Moving top of a pneumatic slide, 10 mm stroke, 1,500 a year. Table out; X back from the body's front face, Y from centre, Z from base.
- Top face at Z 60: M6 on a 20 mm grid, two 12 mm sleeves 40 apart, 1,600 N down.
- Two guide rails, X -3 to 79, backs at Y ±23, Z 32 to 44; six M4 each at Y ±19.3, X 13 to 68. One must be pushed inward to preload the balls.
- Front plate on X -12: M8 at Y ±23.5, Z 50.5; dowels at Y ±13, Z 52.
- Body: top at Z 35, channel to Y ±30. Lugs: X 57 to 75 at -Y, Z 59.5 high; X 43.5 to 61.5 at +Y, Z 56.5 high, with a 14 mm pin head at Y 40.5, Z 47.5 that stands out to X 66.
- Strike pin: Y -40.5, Z 47.5, shoulder X 41.5. M16x1 stop: Y 40.5, tip X 67. Each takes 2.5 kN.
- Body screws at X 27.5, 67.5 stay reachable.

The plate, flanks and rail channel share one section, so the table is a 97 mm length of 6063 extrusion, machined and anodised. The plate over the rails is 16 mm thick, enough for M6 threads 11 mm deep.

The port-side flank ends at X 41.5, clear of the tall lug, and carries the strike pin in its end. On the other side a pocket clears the lower lug by 1 mm and leaves a 2.5 mm roof. It is open at the side, so a key reaches four M4 set screws that press the loose rail inward; the channel is 0.3 mm wider there.

The rear corner keeps 18 mm of thread for the stop. At its root, 2,500 N × 11.5 mm on 24 × 18 mm makes 22 MPa. A hollow from below lightens the port-side flank, since moving mass uses up stop energy. Two 11 mm holes reach the body's screws.

The part in build123d (millimetres):

```python
"""Table. In the slide's frame, extended."""

from math import radians, tan
from build123d import *

WIDTH, HEIGHT, STROKE = 104, 60, 10
HALF = WIDTH / 2
BODY_L, BODY_H = 95, 35
AIR = 1  # between table and body
EDGE, MOUTH = 0.5, 0.3  # broken edges; lead-in of holes
CORNER = 1.8  # chamfer along the upper corners of table, yoke and lug
POINT = 140  # drill point
M4 = (4, 0.7, 3.3)
M6 = (6, 1, 5)
M8 = (8, 1.25, 6.8)
M16_FINE = (16, 1, 15)
M4_CLEAR = 4.5
M4_HEAD = 8
DOWEL_D = 4
DOWEL_IN = 5
SEAT_D, SEAT_DEEP = 12, 2.6
CHANNEL_Y, CHANNEL_Z = 30, 31
BLOCK_Z = 56.5
MOUNT_X = (27.5, 67.5)
BALL_Y = 12
BALL_Z = 38
RAIL_H, RAIL_GAP = 12, 2
TABLE_RAIL_W = 10
RAIL_BACK_Y = BALL_Y + RAIL_GAP / 2 + TABLE_RAIL_W
RAIL_SCREW_X, RAIL_SCREW_Y, RAIL_SINK = range(13, 69, 11), 19.3, 5
PRELOAD_X = (10, 25, 40, 64.5)  # all clear of the second lug when the table is out; the last backs the rail where a blow on a stop loads it
PRELOAD_ROOM = 0.3
YOKE_GAP = 2  # between yoke and body, retracted
TABLE_X = (-STROKE - YOKE_GAP, BODY_L - STROKE)  # retracted, its rear end is flush with the body's
TABLE_Z = BODY_H + AIR
TONGUE_Y, TONGUE_Z = CHANNEL_Y - AIR, CHANNEL_Z + AIR
CEILING_Z = BALL_Z + RAIL_H / 2
FLANK_END, NOTCH_R = 41.5, 5
POCKET_X, ROOF_Z = (3, 67), BLOCK_Z + AIR  # clears the second lug
HOLLOW_X, HOLLOW_Y, HOLLOW_Z = (-8.5, 27), (-49, -30.5), 56.5  # lightens the flank from below
TABLE_SEAT_X, TABLE_M6_X, TABLE_M6_Y = (7.5, 47.5), (17.5, 37.5, 57.5), 10
TABLE_TAP, TABLE_DRILL, ACCESS_D = 11, 13, 11
YOKE_SCREW_Y = 23.5
YOKE_SCREW_Z = 50.5
YOKE_TAP, YOKE_DRILL = 15.2, 18
YOKE_DOWEL_Y, YOKE_DOWEL_Z = 13, 52
STOP_Y = 40.5
STOP_Z = 47.5
PIN_D = 8
PIN_REAM = 10
PIN_DRILL = 11
FRONT = (-1, 0, 0)
REAR = (1, 0, 0)
PLAIN_SIDE = (0, 1, 0)
TOP = (0, 0, 1)
SIDES = (-1, 1)


def outline(points, plane=Plane.XZ):
    """A closed sketch through these corners; on XZ they are (radius, z) of a turned piece."""
    with BuildSketch(plane) as sketch:
        with BuildLine():
            Polyline(*points, close=True)
        make_face()
    return sketch.sketch


def on(way, *points):
    """Places on a face that looks this way."""
    return Locations(*[Plane(p, z_dir=way).location for p in points])


class Bore(BasePartObject):
    """A stepped hole: (diameter, depth) from the face inward, a chamfer at its mouth, and a drill's point or a flat floor."""

    def __init__(self, *steps, mouth=MOUTH, point=False):
        corners, top = [(0, 0), (steps[0][0] / 2 + mouth, 0)], mouth
        for d, depth in steps:
            corners += [(d / 2, -top), (d / 2, -depth)]
            top = depth
        corners.append((0, -top - point * d / 2 / tan(radians(POINT / 2))))
        section = Face(Wire.make_polygon([(r, 0, z) for r, z in dict.fromkeys(corners)]))
        super().__init__(Solid.revolve(section, 360, Axis.Z), mode=Mode.SUBTRACT)


def tapped(thread, tap, drill):
    """Steps of a blind tapped hole."""
    return (thread[0], tap), (thread[2], drill)


def reamed(d, ream, drill):
    """Steps of a blind reamed hole."""
    return (d, ream), (round(d - 0.2, 1), drill)


DOWEL_HOLE, DOWEL_SLIP = (reamed(DOWEL_D + fit, DOWEL_IN + 0.3, DOWEL_IN + 0.9) for fit in (-0.03, 0.02))
PIN_HOLE = reamed(PIN_D, PIN_REAM, PIN_DRILL)


def table_section(stock=0.0):
    """Corners (Y, Z) of the extrusion; stock is left on the table face and in the rail channel."""
    half = [(HALF - CORNER - stock, HEIGHT + stock), (HALF, HEIGHT - CORNER), (HALF, TABLE_Z), (TONGUE_Y, TABLE_Z), (TONGUE_Y, TONGUE_Z)]
    fixed, loose = -RAIL_BACK_Y + stock, RAIL_BACK_Y + PRELOAD_ROOM - stock
    channel = [(loose, TONGUE_Z), (loose, CEILING_Z - stock), (fixed, CEILING_Z - stock), (fixed, TONGUE_Z)]
    return half + channel + [(-y, z) for y, z in reversed(half)]


def point(place):
    return [round(v, 3) for v in place.position]


start, end = TABLE_X
with BuildPart() as table:
    extrude(outline(table_section(), Plane.YZ.offset(start)), end - start, dir=REAR)
    with BuildSketch():  # notch for the body's lug
        with Locations((FLANK_END, -TONGUE_Y)):
            RectangleRounded(BODY_L, HALF, NOTCH_R, align=(Align.MIN, Align.MAX))
    extrude(amount=HEIGHT, mode=Mode.SUBTRACT)
    with BuildSketch():  # pocket for the second lug
        with Locations((POCKET_X[0], TONGUE_Y)):
            RectangleRounded(POCKET_X[1] - POCKET_X[0], HALF, NOTCH_R, align=(Align.MIN, Align.MIN))
    extrude(amount=ROOF_Z, mode=Mode.SUBTRACT)
    with BuildSketch():
        with Locations((HOLLOW_X[0], HOLLOW_Y[0])):
            RectangleRounded(HOLLOW_X[1] - HOLLOW_X[0], HOLLOW_Y[1] - HOLLOW_Y[0], NOTCH_R, align=(Align.MIN, Align.MIN))
    extrude(amount=HOLLOW_Z, mode=Mode.SUBTRACT)
    chamfer(table.faces().sort_by(Axis.Y)[0].edges().filter_by(Axis.Z), EDGE)

    # table face
    with on(TOP, *[(x, side * RAIL_SCREW_Y, HEIGHT) for x in RAIL_SCREW_X for side in SIDES]):
        Bore((M4_HEAD, RAIL_SINK), (M4_CLEAR, HEIGHT - CEILING_Z))
    with on(TOP, *[(x, 0, HEIGHT) for x in MOUNT_X]):
        Bore((ACCESS_D, HEIGHT - CEILING_Z))
    with on(TOP, *[(x, 0, HEIGHT) for x in TABLE_SEAT_X]):
        Bore((SEAT_D, SEAT_DEEP), *tapped(M6, TABLE_TAP, TABLE_DRILL), point=True)
    with on(TOP, *[(x, side * TABLE_M6_Y, HEIGHT) for x in TABLE_M6_X for side in SIDES]):
        Bore(*tapped(M6, TABLE_TAP, TABLE_DRILL), point=True)

    # yoke screws and dowels, stops, preload screws
    with on(FRONT, *[(start, side * YOKE_SCREW_Y, YOKE_SCREW_Z) for side in SIDES]):
        Bore(*tapped(M8, YOKE_TAP, YOKE_DRILL), point=True)
    with on(FRONT, *[(start, side * YOKE_DOWEL_Y, YOKE_DOWEL_Z) for side in SIDES]):
        Bore(*DOWEL_HOLE, point=True)
    with on(REAR, (FLANK_END, -STOP_Y, STOP_Z)):
        Bore(*PIN_HOLE, point=True)
    with on(REAR, (end, STOP_Y, STOP_Z)):
        Bore((M16_FINE[0], end - POCKET_X[1] + 1))
    with on(PLAIN_SIDE, *[(x, TONGUE_Y, BALL_Z) for x in PRELOAD_X]):
        Bore((M4[0], TONGUE_Y - RAIL_BACK_Y), mouth=0)
    with on(PLAIN_SIDE, (PRELOAD_X[-1], TONGUE_Y + NOTCH_R, BALL_Z)):  # spot face in the pocket's corner
        Bore((M4_CLEAR, NOTCH_R), mouth=0)

result = table.part
```
